At the end of each arm of a spraying drone, this part carries the motor and houses its three cable plugs, each 6 mm thick and 24 mm long, where they can be reached from below. Measured from the point where the motor's upright axis meets the arm's, the 30 mm arm tube ends 50 mm inboard and has a hole for a 3 mm dowel in its top at 58 mm. The motor's 81 mm base sits 6 mm above, with a 28 mm spigot, four M4 screws on a 36 mm circle, a 12 mm cable hole 29 mm to one side and seven 11 mm air holes on the same radius; its 82 mm bell spins from 10.5 mm above upward; a round cover closes the underside at 15 mm below, on four M3 screws 36 mm from the axis. The rotor lifts 116 N and twists with 3.7 N m in rain and spray, and 1,200 are needed a year.

The motor wants a flat, stiff seat square to the arm, and the plugs want a room below it. One block of 6061 milled in three set-ups gives both: a cup 82 mm across with 2.5 mm walls, under a 3 mm deck that repeats the motor's screw, cable and air holes.

Inboard, a 36 mm barrel grips 42 mm of the tube in a 30.05 mm bore. It rises beside the motor's bell, so it ends 42 mm from the motor's axis, 1 mm clear of the bell. A 1.5 mm slit on one side is closed by two M3 screws in ears. Shallow waists part the barrel into bands, one to each screw. The clamp alone could let the pod turn on the tube, so a dowel pressed into a 2.98 mm hole sets the rotor upright and keeps the pod from slipping off.

A 14 mm hole, 5 mm below the arm's axis, leads the cables into the cup. Four 8 mm bosses on its wall take the cover's screws, with threads about 8 mm deep.

The model, in build123d:

```python
"""Motor pod. A cup for the motor's plugs, with a slit and dowelled clamp for the arm at -x."""

import math
from build123d import *

CLEAR = {3: 3.4, 4: 4.5, 5: 5.5}  # clearance holes for screws
PITCH = {3: 0.5, 4: 0.7, 5: 0.8}
LEAD_IN = 0.5
ARM_D = 30
DOWEL_HOLE = 2.98
POD_D, POD_WALL, POD_BOTTOM, POD_TOP, POD_DECK = 82, 2.5, -15, 6, 3
BARREL_D, BARREL_X, BARREL_SEAT, NECK_FILLET = 36, (-92, -42), -50, 7
EAR_Y, EAR_H, EAR_SCREWS, EAR_SCREW_Y, EAR_FILLET = 28, 6, (-85, -69), 24, 6.5
WAISTS, WAIST_W, WAIST_DEPTH = (-79, -65), 4, 0.8  # they part the clamp into bands, one to each screw
SLIT_W, SLIT_CUTTER, SLIT_END = 1.5, 50, (-70, 38)
POD_WIRE_D, POD_WIRE_Z, PHASE_D, PHASE_Y = 14, -5, 12, 29
COVER_SCREW_R = 36
COVER_BOSS = 8
COVER_PILOT = 1
COVER_TAP = 9
NAV_X = -30
COVER_ANGLE, AIR_D = 30, 11  # holes in cover, deck and motor base lead air up through the windings, and rain out
POD_DOWEL_X = -58
MOTOR_PCD = 36
PILOT_D = 28


def circle_points(radius, count, start=0):
    return [(radius * math.cos(math.radians(start + k * 360 / count)), radius * math.sin(math.radians(start + k * 360 / count)))
            for k in range(count)]


def rod(d, start, end):
    start, end = Vector(start), Vector(end)
    return Solid.make_cylinder(d / 2, (end - start).length, Plane(start, z_dir=end - start))


def blind_thread(d, x, y, mouth, bottom):
    """A tapped hole along z, with its core hole three pitches deeper."""
    return [rod(d, (x, y, mouth), (x, y, bottom)), rod(d - PITCH[d], (x, y, mouth), (x, y, bottom + math.copysign(3 * PITCH[d], bottom - mouth)))]


def drills(d, points, z0, z1):
    return [rod(d, (x, y, z0), (x, y, z1)) for x, y in points]


COVER_POINTS = circle_points(COVER_SCREW_R, 4, COVER_ANGLE)
MOTOR_POINTS = circle_points(MOTOR_PCD / 2, 4, 45)
AIR_POINTS = circle_points(PHASE_Y, 4) + circle_points(PHASE_Y, 4, 2 * COVER_ANGLE)  # two between each pair of cover screws
DECK_AIR, COVER_AIR = ([p for p in AIR_POINTS if math.dist(p, taken) > AIR_D] for taken in ((0, PHASE_Y), (NAV_X, 0)))


def pod_outline(end=BARREL_X[1]):
    """The cup and its neck, seen from above."""
    with BuildSketch() as outline:
        Circle(POD_D / 2)
        with Locations((0, -BARREL_D / 2)):
            Rectangle(-end, BARREL_D / 2 + EAR_Y, align=(Align.MAX, Align.MIN))
        fillet(outline.vertices().filter_by(lambda v: end < v.X < 0), NECK_FILLET)
    return outline.sketch


def barrel_section():
    with BuildSketch() as section:
        Circle(BARREL_D / 2)
        Rectangle(EAR_Y, 2 * EAR_H, align=(Align.MIN, Align.CENTER))
        fillet(section.vertices().filter_by(lambda v: 0 < v.X < BARREL_D / 2), EAR_FILLET)
    return section.sketch


def pod_pocket():
    with BuildSketch() as pocket:
        Circle(POD_D / 2 - POD_WALL)
        with Locations(*COVER_POINTS):
            Circle(COVER_BOSS / 2, mode=Mode.SUBTRACT)
        fillet(pocket.vertices().filter_by(lambda v: abs(v.Y) > 1), 4.5)
    return pocket.sketch


EAR_POINTS, RECESS_Z = [(x, EAR_SCREW_Y) for x in EAR_SCREWS], POD_BOTTOM + COVER_PILOT + 0.1
MOTOR_PILOT, POD_BORE = PILOT_D + 0.05, ARM_D + 0.05

(x0, x1), outline, barrel, pocket = BARREL_X, pod_outline(), barrel_section(), pod_pocket()
waist = Circle(BARREL_D) - offset(barrel, -WAIST_DEPTH)
with BuildPart() as pod:
    with BuildSketch(Plane.XY.offset(POD_BOTTOM)):
        add(outline)
    extrude(amount=POD_TOP - POD_BOTTOM)
    with BuildSketch(Plane.YZ.offset(x0)):
        add(barrel)
    extrude(amount=x1 - x0)
    with BuildSketch(*[Plane.YZ.offset(x) for x in WAISTS]):
        add(waist)
    extrude(amount=WAIST_W, mode=Mode.SUBTRACT)
    with BuildSketch(Plane.XY.offset(POD_BOTTOM)):
        add(pocket)
    extrude(amount=POD_TOP - POD_DECK - POD_BOTTOM, mode=Mode.SUBTRACT)
    add(rod(POD_D - 2 * POD_WALL, (0, 0, POD_BOTTOM), (0, 0, RECESS_Z)), mode=Mode.SUBTRACT)
    for x, y in COVER_POINTS:
        add(blind_thread(3, x, y, POD_BOTTOM, POD_BOTTOM + COVER_TAP), mode=Mode.SUBTRACT)
    for d, points in ((MOTOR_PILOT, [(0, 0)]), (CLEAR[4], MOTOR_POINTS), (PHASE_D, [(0, PHASE_Y)]), (AIR_D, DECK_AIR)):
        add(drills(d, points, 0, POD_TOP), mode=Mode.SUBTRACT)
    add(drills(DOWEL_HOLE, [(POD_DOWEL_X, 0)], 0, BARREL_D), mode=Mode.SUBTRACT)
    add([rod(POD_BORE, (x0, 0, 0), (BARREL_SEAT, 0, 0)), rod(POD_WIRE_D, (BARREL_SEAT, 0, POD_WIRE_Z), (-30, 0, POD_WIRE_Z))], mode=Mode.SUBTRACT)
    add(Solid.make_cone(ARM_D / 2 + LEAD_IN, ARM_D / 2 - LEAD_IN, 2 * LEAD_IN, Plane.YZ.offset(x0)), mode=Mode.SUBTRACT)
    with BuildSketch():
        with Locations((SLIT_END[0] - 20, SLIT_END[1])):
            SlotCenterToCenter(40, SLIT_CUTTER)
    extrude(amount=SLIT_W / 2, both=True, mode=Mode.SUBTRACT)
    add(drills(CLEAR[3], EAR_POINTS, -EAR_H, 0) + drills(3, EAR_POINTS, 0, EAR_H), mode=Mode.SUBTRACT)

result = pod.part
```
